A friction disc has to turn with a motor shaft yet slide freely along it. Your part links the two. Measure from its rear end, where a retaining ring holds it on the shaft.
- Shaft: 12 mm, with a 4 x 4 x 8 mm key that stands 1.5 mm proud. A shoulder lies at 10 mm.
- Disc: 2 mm thick, between 1 and 3 mm. It shifts by up to 0.15 mm each time the brake acts. Its hole will be cut to suit your part.
- From 5.3 to 9.3 mm the part turns inside a fixed 24 mm bore.

The brake holds 5 N m in both directions. The space is dry and may reach 110 °C. Yearly need: 2,000.

The disc must slide under torque, so I drive it with a square rather than a key or fine teeth. A square is milled quickly on a turned blank, and the thin disc gets four broad faces. It is 18 mm over the flats, with the corners turned to 22 mm, which leaves 1 mm all round in the 24 mm bore.

The load spreads over about half of each flat. At a mean lever of 4.2 mm, 5 N m gives 5 / (4 x 0.0042) = 300 N a flat, or 24 MPa on average over 6.3 x 2 mm. C45 carries that without hardening.

The keyway, 7.8 mm from the axis at its floor, lies under a corner of the square. There 3.2 mm of steel remains above its middle and 2.1 mm at the thinnest, from the corners of its floor to the flats beside it; under a flat it would be 1.2 mm. The length of 10 mm fills the space between retaining ring and shoulder.

The part in OpenSCAD (millimetres):

```openscad
// Brake hub.

$fn = 96;

eps = 0.01;

LEAD = 0.5;  // lead-in chamfer
HUB_BORE = 12;
HUB_FLATS = 18;
HUB_CORNERS = 22;
HUB_L = 10;
HUB_KEY_WIDTH = 4;  // DIN 6885 A
HUB_KEYWAY = HUB_BORE / 2 + 1.8;  // DIN 6885


// A plain ring from z = 0, with its edges broken.
module ring(bore, outside, length, edge) {
    rotate_extrude()
        polygon([
            [bore / 2 + edge, 0],
            [outside / 2 - edge, 0],
            [outside / 2, edge],
            [outside / 2, length - edge],
            [outside / 2 - edge, length],
            [bore / 2 + edge, length],
            [bore / 2, length - edge],
            [bore / 2, edge]
        ]);
}


module hub() {
    difference() {
        intersection() {
            ring(HUB_BORE, HUB_CORNERS, HUB_L, LEAD);
            rotate([0, 0, 45])
                cube([HUB_FLATS, HUB_FLATS, 2 * HUB_L + 2 * eps], center = true);
        }
        translate([-HUB_KEY_WIDTH / 2, 0, -eps])
            cube([HUB_KEY_WIDTH, HUB_KEYWAY, HUB_L + 2 * eps]);
    }
}

hub();
```
